We need a small fixing point for removable panels on a floor-cleaning robot's steel frame. It stands on a flat steel plate, 5 or 10 mm thick. Take the plate's surface as datum: the panel's M5 screw comes in parallel to it, 16 mm above. The panel lies flat against the fixing point's face, and may reach right down to the plate. No more than 8 mm behind that face is free. Keep within 40 mm along the plate and 40 mm above it.

The screw is undone for service, always from the panel's side, with no room for a spanner behind. Count on 300 N at the screw, pulling square to the panel, as when somebody leans on the machine. The area is damp now and then. Each machine has five, so 10,000 a year.

The thread has to be in the piece itself, since nobody can hold a nut behind it. A flat tab of S235 does this without a bend: its lower edge is welded to the plate and its face meets the panel.

It is 5 mm thick, which gives an M5 thread of 0.8 mm pitch about six turns and stays inside the 8 mm. The tab is 22 mm wide. With 300 N at 16 mm, the weld line sees 4.8 N m, and the 22 × 5 mm section about 52 MPa. The weld is a fillet with 3 mm legs along the back only, so no bead holds the panel off, and it ends 8 mm behind the face. The pull tips the tab over its front edge, 5 mm from the weld, which so carries 960 N, or about 21 MPa on its throat of 22 × 2.1 mm.

The tab ends 11 mm above the hole's centre, with 5 mm corner radii. It is laser cut and tapped, so it needs no tool of its own. Powder coating follows after welding, with the thread masked, so the weld is covered too.

The model, in CadQuery:

```python
"""Frame tab. Its tapped hole lies on the x axis, and the plate's surface at z = -16."""

import cadquery as cq

SIDE_SCREWS = [(286, -93, 558), (252, -250, 216)]  # places in the machine: x of the tab's face, y, z; the second screw is this tab's
PLATE_Z = 190
PLATE_T = 10
TOWER_T = 5
PLATE_TOP = PLATE_Z + PLATE_T

foot = PLATE_TOP - SIDE_SCREWS[1][2]

result = (
    cq.Workplane("XY", origin=(0, 0, foot))
    .box(TOWER_T, 2 * 11, 11 - foot, centered=(True, True, False))
    .edges("|X and >Z")
    .fillet(5)
    .faces(">X")
    .workplane(origin=(0, 0, 0))
    .hole(5)
)
```
